Two corners of a hospital robot each carry a 0.25 kg laser scanner, and we need 400 cups a year that hold it on the chassis, hide its lower half and take knocks from trolleys. Taking the centre of the scanner's base as datum, a 3.4 mm steel shelf lies 12.6 mm below, with 4 mm holes at 27 mm radius at 15, 135 and 255 degrees, reached only from underneath; the scanner is 60 mm square with 18 mm corner radii, turned to 115 degrees, with two M3 threads 6 mm deep at 20 mm radius at 45 and 225 degrees. Its cables leave at 115 degrees, 16 mm above the base and 14 mm wide in all, and nothing may stand higher than 57 mm above the base, where its view begins.

At 400 a year a small two-part mould pays, so the cup is ABS, with 2.5 mm walls and 1 degree of draft, parted at its upper rim. The rim has a radius of 39 mm and stands 51 mm above the scanner's base, clear of its view.

The scanner's corners reach 35.0 mm from the centre and the wall stands at 35.6 mm, so they would foul a moulded inner radius. A seat raised 1.1 mm lifts them over it. The floor is 3 mm thick at the seat and is hollowed from below, where three bosses take 3.5 mm tapping screws through the shelf.

The cables pass a notch that is open at the rim, 19 mm wide there, with its sill 8 mm above the base. Its sides lean 3 degrees so that the steel shuts cleanly without a slide. A faint sink ring may show where floor meets wall.

CAD program (build123d, mm):

```python
"""Lidar pod. z = 0 is the shelf's top face, and the scanner's base lies at z = 12.58. LIDAR_Z, POD_TOP and SHELF_Z are heights above the ground."""

import math
from build123d import *

LIDAR_Z = 141
LIDAR_HOLES = 40
LIDAR_LEAD_ANGLE = 115
POD_R, POD_TOP = 39, 192
POD_SCREW_R = 27
MOULD_WALL, MOULD_DRAFT, BOSS_D, BOSS_GRIP = 2.5, 1, 7, 11
MOULD_CORNER_R, BOSS_ROOT_R, SHUT_OFF = MOULD_WALL / 2, 0.6, 3
POD_SEAT_R, POD_FLOOR_RIM = 31, 1.9  # round the seat the floor is thinner: the lidar's corners clear its radius, and the wall sinks less
POD_NOTCH, POD_NOTCH_SILL = (16, 19), 8
PAN_T = 3.42
SHELF_Z = 125
SHELF_TOP = SHELF_Z + PAN_T
CLEAR = {3: 3.4, 4: 4.5, 5: 5.5, 6: 6.6, 8: 9, 12: 12.5}
TAPPING_PILOT = 2.8
ON, UNDER = (Align.CENTER, Align.CENTER, Align.MIN), (Align.CENTER, Align.CENTER, Align.MAX)


def polar(r, angle):
    return r * math.cos(math.radians(angle)), r * math.sin(math.radians(angle))


def drill(d, depth, places):
    """Holes that go in from each place, against its z."""
    with Locations(*places):
        Cylinder(d / 2, depth, align=UNDER, mode=Mode.SUBTRACT)


POD_SCREWS = [polar(POD_SCREW_R, a) for a in (15, 135, 255)]
LIDAR_SCREWS = [polar(LIDAR_HOLES / 2, a) for a in (45, 225)]
POD_FLOOR = 3
POD_SEAT = LIDAR_Z - SHELF_TOP
POD_H = POD_TOP - SHELF_TOP


def pod_body():
    with BuildPart() as body:
        with BuildSketch(Plane.XY.offset(POD_H)):
            Circle(POD_R)
        extrude(amount=-POD_H, taper=MOULD_DRAFT)
    return body.part


def pod_room():
    """The lidar's cup, and the notch for its cables. The notch's steel runs on past the wall, and leans on all sides where it shuts on the cavity."""
    floor = POD_SEAT - POD_FLOOR + POD_FLOOR_RIM
    with BuildPart() as room:
        with BuildSketch(Plane.XY.offset(POD_H)):
            Circle(POD_R - MOULD_WALL)
        extrude(amount=floor - POD_H, taper=MOULD_DRAFT)
        fillet(room.faces().sort_by(Axis.Z)[0].edges(), MOULD_CORNER_R)
        with Locations((0, 0, floor)):
            Cone(POD_SEAT_R + 2, POD_SEAT_R, POD_SEAT - floor, align=ON, mode=Mode.SUBTRACT)
        with BuildSketch(Plane.XY.offset(POD_H)):
            with Locations(polar(POD_R, LIDAR_LEAD_ANGLE)):
                Rectangle(*POD_NOTCH, rotation=LIDAR_LEAD_ANGLE)
        extrude(amount=POD_SEAT + POD_NOTCH_SILL - POD_H, taper=SHUT_OFF)
        add(boss_cores(POD_SCREWS, POD_SEAT))
    return room.part


def bosses(spots, height):
    """Screw bosses that stand on z = 0 and widen upward."""
    with BuildPart() as part:
        with BuildSketch():
            with Locations(*spots):
                Circle(BOSS_D / 2)
        extrude(amount=height, taper=-0.6)
    return part.part


def boss_cores(spots, top):
    """What hollows the bosses from above, down to the screws' grip."""
    with BuildPart() as cores:
        with BuildSketch(Plane.XY.offset(BOSS_GRIP)):
            with Locations(*spots):
                Circle(1.9)
        extrude(amount=top - BOSS_GRIP, taper=-MOULD_DRAFT)
    return cores.part


def pilots(spots):
    with Locations(*spots):
        Cone(TAPPING_PILOT / 2 + 0.06, TAPPING_PILOT / 2 - 0.06, BOSS_GRIP, align=ON, mode=Mode.SUBTRACT)


under = POD_SEAT - POD_FLOOR
with BuildPart() as pod:
    add(pod_body())
    fillet(pod.faces().sort_by(Axis.Z)[0].edges(), 1.2)
    with BuildSketch():
        Circle(POD_R - MOULD_WALL - 0.8)
    extrude(amount=under, taper=0.6, mode=Mode.SUBTRACT)
    fillet(pod.edges().filter_by_position(Axis.Z, under - 0.1, under + 0.1), MOULD_CORNER_R)
    add(bosses(POD_SCREWS, under))
    fillet([e for e in pod.edges().filter_by_position(Axis.Z, under - 0.1, under + 0.1) if e.radius < BOSS_D], BOSS_ROOT_R)
    add(pod_room(), mode=Mode.SUBTRACT)
    drill(CLEAR[3], POD_FLOOR, [Pos(x, y, POD_SEAT) for x, y in LIDAR_SCREWS])
    pilots(POD_SCREWS)

result = pod.part
```
